Gas from a grill's burner must gather round the spark so that it lights at once, and this part, fixed inside the right-hand wall, does the gathering; 15,000 a year, close to flame. The electrode's axis is the datum: it leaves the wall square, through a 10 mm collar, and its 2.5 mm wire is bare from 48 to 60 mm in, where the tip bends towards a parallel 25 mm burner tube whose axis is 22.5 mm to the rear, leaving a 4 mm spark gap. The burner's ports face the electrode at a pitch of 5.5 mm, the first 58 mm from the wall, and the electrode's M4 screw comes through the wall 15 mm in front of the axis and needs a thread to pull on.

The spark must jump to the burner and nowhere else, yet the gas has to be held round it. A channel open only towards the burner and at its far end does this, but for a 2.5 mm slit above and below, beside the grill's wall, where the bends need relief. Its top and bottom walls are 30 mm apart outside, which leaves 12.7 mm from wire to metal, three times the spark gap. The back is farther still.

The channel reaches 95 mm from the wall, so it covers the first seven ports. Its walls stop 1.5 mm short of the tube's front, so the burner can be lowered past it.

It is folded from 1 mm 304 stainless, which stands the flame. An end flange lies on the grill's wall for spot welds. It has a 10.3 mm hole for the collar and a 5.4 mm hole for a clinched M4 nut, so the electrode can be fitted from outside.

The part in CadQuery (millimetres):

```python
"""Collector. A channel round the electrode, open to the burner; x = 0 is the right wall."""

import cadquery as cq

T = 1
RELIEF = 0.5  # straight metal that sets a bend free of its neighbours
SETBACK = 2 * T + RELIEF  # from a flange's outer face to the edge of its plate
CORNER = 3  # free corners
CLINCH_M4 = 5.4
COLLECTOR_L, COLLECTOR_W, COLLECTOR_H, COLLECTOR_BACK = 95, 31.5, 30, 23  # its walls keep three spark gaps from the wire
SPARK_HOLE = 10.3
SPARK_PITCH = 15

back, length = -COLLECTOR_BACK, COLLECTOR_L - SETBACK
wall_width = COLLECTOR_H - 2 * SETBACK

# Back plate and the two long flanges
channel_inside = (
    cq.Workplane("XY", origin=(-COLLECTOR_L, back + T, 0))
    .box(length, COLLECTOR_W, COLLECTOR_H - 2 * T, centered=(False, False, True))
    .edges("|X and <Y")
    .fillet(T)
)
channel = (
    cq.Workplane("XY", origin=(-COLLECTOR_L, back, 0))
    .box(length, COLLECTOR_W, COLLECTOR_H, centered=(False, False, True))
    .edges("|X and <Y")
    .fillet(2 * T)
    .cut(channel_inside)
    .edges("|Z and >Y")
    .fillet(CORNER)
)

# End flange, which lies on the grill's wall, with its bend
wall_inside = (
    cq.Workplane("XY", origin=(-SETBACK, back + T, 0))
    .box(SETBACK - T, COLLECTOR_W, wall_width, centered=(False, False, True))
    .edges("|Z and >X and <Y")
    .fillet(T)
)
wall = (
    cq.Workplane("XY", origin=(-SETBACK, back, 0))
    .box(SETBACK, COLLECTOR_W, wall_width, centered=(False, False, True))
    .edges("|Z and >X and <Y")
    .fillet(2 * T)
    .cut(wall_inside)
    .edges("|X and >Y")
    .fillet(CORNER)
)

# Spark hole and clinch hole through the end flange
holes = (
    cq.Workplane("YZ")
    .circle(SPARK_HOLE / 2)
    .moveTo(-SPARK_PITCH, 0)
    .circle(CLINCH_M4 / 2)
    .extrude(2 * T, both=True)
)

result = channel.union(wall).cut(holes)
```
